This part joins a heater's four-bladed fan to its motor shaft.

Datum: the front face of the fan's steel spider, on the shaft's axis, measured toward the motor.

- Spider: S235, 4 mm thick, with a 20.2 mm centre hole. The joint to it is permanent.
- Shaft: 12.7 mm, with a flat 5.2 mm from its axis. Shaft and flat begin 2 mm in front of the datum, and the flat ends 38 mm behind it.
- The motor's bearing boss begins 68 mm behind the datum.
- Drive: 550 W at 1,725 rpm, started from rest many times a day.
- The fan must come off the shaft for service, with a tool from the side.
- It must run true, since the fan is balanced as a unit.
- Dusty, damp air.
- Yearly need: 3,000.

The running torque is 550/181 = 3 N·m. That is little enough for a set screw on the shaft's flat, which can also be undone from the side.

The spider is mild steel and the joint permanent, so I weld. The hub is turned from S235 bar, which welds well. It is welded bare, since zinc would give off harmful fumes and leave pores in the seam. Hub and spider are then zinc plated together, so that the seam is covered too.

A spigot of 20 mm diameter and 4 mm length centres the spider and ends flush with its front face. Behind it the body steps out to 28 mm, and the spider seats square on this shoulder. The bore is 12.73 mm, only 0.03 mm over the shaft, so that the fan runs true. The heat of welding can draw it in by as much, so it is reamed after welding and before plating, with room for the zinc: 12.73 mm is its plated size.

The body is 24 mm long and ends 28 mm behind the datum, so the whole bore lies over the shaft's flat and 40 mm stay free to the motor. The M6 hole is 15 mm from the datum. The wall there is (28 − 12.73)/2 = 7.6 mm, more than one screw diameter of thread.

The part in CadQuery (millimetres):

```python
"""Fan hub."""

import cadquery as cq

SHAFT_D = 12.7
SPIDER_T = 4
HUB_D, HUB_L, HUB_SPIGOT, HUB_SCREW_Z = 28, 24, 20, 15

bore, r = SHAFT_D / 2 + 0.015, HUB_D / 2

screw_hole = cq.Workplane("XZ", origin=(0, 0, HUB_SCREW_Z)).circle(6 / 2).extrude(-2 * r)

hub = (
    cq.Workplane("XY")
    .circle(HUB_SPIGOT / 2)
    .extrude(SPIDER_T)
    .faces(">Z")
    .workplane()
    .circle(r)
    .extrude(HUB_L)
    .faces(">Z")
    .workplane()
    .hole(2 * bore)
    .cut(screw_hole)
)

result = hub
```
